Staff reach a robot's main switch and sockets through an opening in its rear cover. Close that opening with a lid that comes off without tools and looks like part of the body.

Datum: the centre of the steel service panel's outer face; y outward, z up.
- Opening: 58 × 92 mm, corners 10 mm, measured at y 0 and widening outward by 1° a side.
- Body surface: round about an upright axis 108 mm behind the datum. Its radius is 166 mm at the opening's foot, 142 at mid height and 125 at the top, on a hollow curve of 470 mm radius.
- The panel is 2 mm steel, 68 mm high. Switches and sockets with 16 mm collars stand on it at x ±15, z −22, 0 and 22.
- The surface is painted silver like its surroundings.

Indoors; 1,200 a year.

The steel panel invites magnets: no latch, no hinge and nothing to break. The lid is moulded in ABS, 3 mm thick, on the body's own curve, and painted.

The panel lies well behind the skin, so two bosses reach back to it at x 0, z ±26. There they pass between the two rows of collars and still land on the steel. Each ends in a 6.1 mm socket, 2.4 mm deep, for a glued 6 × 3 mm magnet that stands 0.6 mm proud and touches first. Behind the magnets the bosses are cored to spare the visible face: where they meet the 3 mm skin, any wall over about 1.8 mm shows as a sink under silver paint. Bosses of 9.5 mm at the tip, with 0.6° of draft outside and 0.55° in the core, would be 2.4 mm thick there at the upper boss and 2.8 at the lower. So they are 8 mm at the tip, with 0.5° outside and 0.25° in the core, which leaves 1.5 and 1.8 mm, and 0.95 round the magnets. With so little draft, the core pins must be polished and sleeves must push the bosses off them.

The edges taper 1° inward toward the outside, for the mould and so that a push on one edge can tip the lid out. The price is a gap that grows from about 0.8 mm at the top to 2.3 mm at the foot.

The part in CadQuery (millimetres):

```python
"""Service hatch, drawn where it stands in the robot: the brief's datum lies at (0, 108, 278)."""

import math
import cadquery as cq

Y = cq.Vector(0, 1, 0)
DRAFT = 1
BASE_R = 270
BAND_Z1 = 77
WAIST_R, WAIST_Z, SWEEP_R = 100.5, 326, 470  # where cone and column would meet, and the radius between them
COLUMN_R, COLUMN_Z = 108, 979
WALL = 3
SEAM = 0.5
HATCH_W, HATCH_Z0, HATCH_Z1, HATCH_CORNER = 58, 232, 324, 10
HATCH_MAGNET_Z, HATCH_SOCKET_Y = (252, 304), 108.6
SERVICE_Y = 108


def slope(angle):
    return math.tan(math.radians(angle))


def peg(at, way, length, diameter, draft=DRAFT):
    """A boss or core pin: its diameter at the tip, from where it grows along way."""
    if not draft:
        solid = cq.Solid.makeCylinder(diameter / 2, length, cq.Vector(at), way)
    else:
        solid = cq.Solid.makeCone(diameter / 2, diameter / 2 + length * slope(draft), length, cq.Vector(at), way)
    return cq.Workplane(obj=solid)


def sweep_line(depth):
    """The sweep between cone and column, depth under the paint: its start, middle and end."""
    foot, waist, top = cq.Vector(BASE_R, BAND_Z1), cq.Vector(WAIST_R, WAIST_Z), cq.Vector(COLUMN_R, COLUMN_Z)
    down, up = (foot - waist).normalized(), (top - waist).normalized()
    between = (down + up).normalized()
    centre = waist + between * (SWEEP_R / math.sin(down.getAngle(up) / 2))
    ways = (cq.Vector(down.y, -down.x), between * -1, cq.Vector(-up.y, up.x))
    return [centre + way * (SWEEP_R + depth) for way in ways]


def skin(depth=0):
    """All that lies depth or more under the paint, over the height of the sweep."""
    start, middle, end = sweep_line(depth)
    return (
        cq.Workplane("XZ")
        .moveTo(0, start.y)
        .lineTo(start.x, start.y)
        .threePointArc((middle.x, middle.y), (end.x, end.y))
        .lineTo(0, end.y)
        .close()
        .revolve(360, (0, 0, 0), (0, 1, 0))
    )


def hatch_zone(grow):
    outline = (
        cq.Sketch()
        .rect(HATCH_Z1 - HATCH_Z0 + 2 * grow, HATCH_W + 2 * grow)
        .vertices()
        .fillet(HATCH_CORNER + grow)
    )
    return (
        cq.Workplane("ZX", origin=(0, SERVICE_Y, (HATCH_Z0 + HATCH_Z1) / 2))
        .placeSketch(outline)
        .extrude(80, taper=DRAFT)
    )


seats = [(0, HATCH_SOCKET_Y, z) for z in HATCH_MAGNET_Z]
hatch = skin().cut(skin(WALL)).intersect(hatch_zone(-SEAM / 4))
for p in seats:
    # bosses for the magnets, slim so that the face doesn't sink, cut off in the middle of the wall
    hatch = hatch.union(peg(p, Y, 70, 8, 0.5).intersect(skin(WALL / 2)))
for p in seats:
    # their cores and sockets
    hatch = hatch.cut(peg(p, Y, 70, 5.6, -0.25).intersect(skin(WALL - 0.5)))
    hatch = hatch.cut(peg(p, Y, SERVICE_Y + 3 - HATCH_SOCKET_Y, 6.1, 0))

result = hatch
```
